The front hatch of a crop-spraying aircraft needs a seat under its opening, which is 285 mm fore and aft by 270 mm across with 30 mm corners, in a skin whose inner face rises about 16 mm from front to rear on the centreline and falls 24 to 34 mm to the sides. The hatch lies flush, seals on foam tape 6 mm wide and 3 mm thick, and has eight M4 screws in 13.5 mm bosses that end 10 mm below the skin's inner face, 20 mm inside both side edges and 20, 102, 183 and 265 mm from the front edge. Upright walls stand 15 mm outside the side edges, a battery of 151 by 98 mm must pass, suction reaches 1.7 kPa in rain and spray mist, and ten are needed a year.

The seat has to follow a doubly curved skin, and at ten a year a mould isn't worth making, so I print it in PA12 powder.

The ledge is 24 mm wide: 12 mm bonds under the skin and 12 mm reaches into the opening. It is 4 mm thick. Its groove lies 2.1 mm below the skin's inner face, which squeezes the 3 mm tape by 30%.

Suction lifts the hatch with 1.7 kPa × 0.285 × 0.27 m = 131 N, or 16 N a screw. What matters is that the ledge stays straight between screws, so its inner edge turns down into a rim 2.5 mm thick and 26 mm deep.

Each screw gets a 20 mm ear with a 14.6 mm pocket, which leaves room for print scatter round the boss. Below it a 5 mm hole, 12 mm deep, takes a melted-in M4 insert.

All eight screws stand inside the tape, so under bare heads rain would creep down their holes into the bay. I therefore fit each screw with a rubber-bonded M4 washer under its head, at most 8.5 mm across to enter the hatch's 9 mm counterbore, and with rubber over its whole underside to seal round the hatch's 5 mm hole. The head clamps 6 mm of boss, so with a washer 1 mm thick a 12 mm screw still reaches 12 − 6 − 1 = 5 mm into its insert, more than its own diameter.

CAD program (CadQuery, mm):

```python
"""Front coaming, the hatch's seat. X runs aft, with the opening's front edge at x = 470; Y runs to the right from the centreline;
Z runs up from the parting, the level at which the body's upper and lower skins meet."""

import math
import cadquery as cq

UPPER = 1
BOND = 0.1
PLAY = 0.2
HALF_BODY = (
    (0, 250, 2296, 256, 800, 4.2, 0.9, 194, 1170, 1.15, -0.1),
    (70, 265, 2293, 250, 800, 4.2, 0.9, 193, 1170, 1.2, -0.05),
    (130, 305, 2282, 234, 805, 4.1, 0.9, 190, 1160, 1.25, 0.1),
    (180, 370, 2240, 211, 815, 3.8, 0.75, 182, 1140, 1.35, 0.4),
    (220, 428, 2040, 184, 830, 3.1, 0.5, 165, 1105, 1.45, 0.5),
    (255, 455, 1790, 158, 845, 2.6, 0.3, 141, 1055, 1.6, 0.4),
    (305, 476, 1650, 129, 860, 2.2, 0.2, 104, 990, 1.8, 0.35),
    (370, 500, 1585, 106, 880, 2, 0.3, 76, 920, 1.9, 0.4),
    (460, 538, 1560, 91, 900, 2, 0.4, 62, 905, 2, 0.45),
    (560, 585, 1558, 82, 920, 2, 0.45, 55, 920, 2, 0.45),
    (640, 625, 1558, 78, 945, 2, 0.45, 52, 945, 2, 0.45),
)
BODY = tuple((-r[0], *r[1:]) for r in HALF_BODY[:0:-1]) + HALF_BODY
HATCHES = {"front": (470, 755, -135, 135), "rear": (1249, 1565, -120, 120), "fuel": (834, 1150, 168, 440)}  # x from, to, y from, to
HATCH_R, HATCH_LEDGE, HATCH_BOSS, COAMING_T, COAMING_RIM, COAMING_DEPTH = 30, 12, 20, 4, 2.5, 26
HATCH_ROW, HATCH_EAR_R = 4, 10  # screws along each long side, close enough to keep the gasket pressed; the coaming's ear under each
HATCH_POCKET_D = 14.6
GASKET_W = 6
GASKET_INSET = 1.5
GASKET_GROOVE = 2.1


def slopes(rows):
    rates = [[(v - u) / (b[0] - a[0]) for u, v in zip(a, b)] for a, b in zip(rows, rows[1:])]
    return [rates[0], *([2 * p * q / (p + q) if p * q > 0 else 0 for p, q in zip(a, b)] for a, b in zip(rates, rates[1:])), rates[-1]]


BODY_SLOPES = slopes(BODY)


def blend(rows, rates, s):
    """The row at s, on curves that pass through the given rows and never overshoot them."""
    k = min(max(sum(row[0] < s for row in rows) - 1, 0), len(rows) - 2)
    h = rows[k + 1][0] - rows[k][0]
    t = (s - rows[k][0]) / h
    wa, wp, wb, wq = (1 + 2 * t) * (1 - t) ** 2, t * (1 - t) ** 2 * h, t * t * (3 - 2 * t), t * t * (t - 1) * h
    return [wa * a + wp * p + wb * b + wq * q for a, b, p, q in zip(rows[k], rows[k + 1], *rates[k:k + 2])][1:]


def height(face, x, s):
    """The inner face of a skin above its parting; 0 outside its outline."""
    row = blend(BODY, BODY_SLOPES, s)
    (nose, tail), (high, crest, full, hollow) = row[:2], row[2:6] if face == UPPER else row[6:]
    if not nose < x < tail:
        return 0.0
    if x > crest:
        t = (x - crest) / (tail - crest)
        return high * (1 - (1 + hollow) * t * t + hollow * t ** 3)
    draft, power = 0.002, 1 / min(full, 2)
    t = (crest - x) / (crest - nose)
    return high * ((1 - t ** max(full, 2) + draft) ** power - draft ** power) / ((1 + draft) ** power - draft ** power)


def level(face, x, s, offset):
    """The height of the face that lies offset outside the inner one."""
    h, step = height(face, x, s), 0.01
    return h + offset * math.hypot(1, (height(face, x + step, s) - h) / step, (height(face, x, s + step) - h) / step)


def steps(start, end, count):
    return [start + (end - start) * k / count for k in range(count + 1)]


def curve(points):
    """A smooth curve through the points."""
    ways = [(points[1] * 4 - points[0] * 3 - points[2]) * 0.5, (points[-1] * 3 - points[-2] * 4 + points[-3]) * 0.5]
    return cq.Edge.makeSpline(points, tangents=ways, parameters=list(range(len(points))), scale=False)


def lines(*points):
    return [cq.Edge.makeLine(a, b) for a, b in zip(points, points[1:])]


def beyond(face, xs, ss, offset, far, count=8):
    """Over a patch of a skin, all that lies between the face at that offset and the height far."""
    sections = []
    for s in steps(*ss, count):
        points = [cq.Vector(x, s, face * level(face, x, s, offset)) for x in steps(*xs, 12)]
        first, last = cq.Vector(xs[0], s, face * far), cq.Vector(xs[1], s, face * far)
        sections.append(cq.Wire.assembleEdges([*lines(first, points[0]), curve(points), *lines(points[-1], last, first)]))
    return cq.Workplane(obj=cq.Solid.makeLoft(sections))


def block(x0, x1, y0, y1, z0, z1, radius):
    """A box between these limits, with its upright edges rounded."""
    return (
        cq.Workplane("XY", origin=((x0 + x1) / 2, (y0 + y1) / 2, z0))
        .rect(x1 - x0, y1 - y0)
        .extrude(z1 - z0)
        .edges("|Z")
        .fillet(radius)
    )


def hatch_seats(which):
    """x, y and the height above the parting at which each of a hatch's bosses sits on its coaming."""
    start, end, left, right = HATCHES[which]
    spots = [(x, y) for x in steps(start + HATCH_BOSS, end - HATCH_BOSS, HATCH_ROW - 1) for y in (right - HATCH_BOSS, left + HATCH_BOSS)]
    return [(x, y, round(height(UPPER, x, y)) - 10) for x, y in spots]


def hatch_blank(which, inset, radius):
    """An upright block within a hatch's opening, drawn in by inset."""
    start, end, left, right = HATCHES[which]
    return block(start + inset, end - inset, left + inset, right - inset, 30, 290, radius)


def hatch_cutter(which, offset, far):
    start, end, left, right = HATCHES[which]
    margin = HATCH_LEDGE + 3
    return beyond(UPPER, (start - margin, end + margin), (left - margin, right + margin), offset, far, 18)


def gasket_ring(which, play):
    outer, inner = GASKET_INSET - play, GASKET_INSET + GASKET_W + play
    return hatch_blank(which, outer, HATCH_R - outer).cut(hatch_blank(which, inner, HATCH_R - inner))


def make_coaming(which):
    """The ledge that is bonded under a hatch's opening, grooved for the gasket; its rim is turned down to stiffen it."""
    start, end, left, right = HATCHES[which]
    seats = hatch_seats(which)
    spots = [(x, y) for x, y, _ in seats]
    ears = cq.Workplane("XY", origin=(0, 0, 30)).pushPoints(spots).circle(HATCH_EAR_R).extrude(260)
    blank = (
        hatch_blank(which, -HATCH_LEDGE, HATCH_R + HATCH_LEDGE)
        .cut(hatch_blank(which, HATCH_LEDGE, HATCH_R))
        .union(ears)
    )

    inset = HATCH_LEDGE - COAMING_RIM
    rim = block(start + inset, end - inset, left + inset, right - inset, 5, 300, HATCH_R + COAMING_RIM)
    ear_rims = cq.Workplane("XY", origin=(0, 0, 5)).pushPoints(spots).circle(HATCH_EAR_R + COAMING_RIM).extrude(295)
    hollow = hatch_cutter(which, -BOND - COAMING_T, 10).cut(rim).cut(ear_rims)
    groove = gasket_ring(which, PLAY).cut(hatch_cutter(which, -GASKET_GROOVE, 10))

    coaming = (
        blank
        .cut(hatch_cutter(which, -BOND, 320))
        .cut(hatch_cutter(which, -COAMING_DEPTH, 10))
        .cut(hollow)
        .cut(groove)
    )
    for seat in seats:
        plane = cq.Workplane("XY", origin=seat)
        coaming = coaming.cut(plane.circle(HATCH_POCKET_D / 2).extrude(40))
        coaming = coaming.cut(plane.circle(5 / 2).extrude(-12))  # for an M4 insert; a rubber-bonded washer under the screw's head keeps rain out
    return coaming


result = make_coaming("front")
```
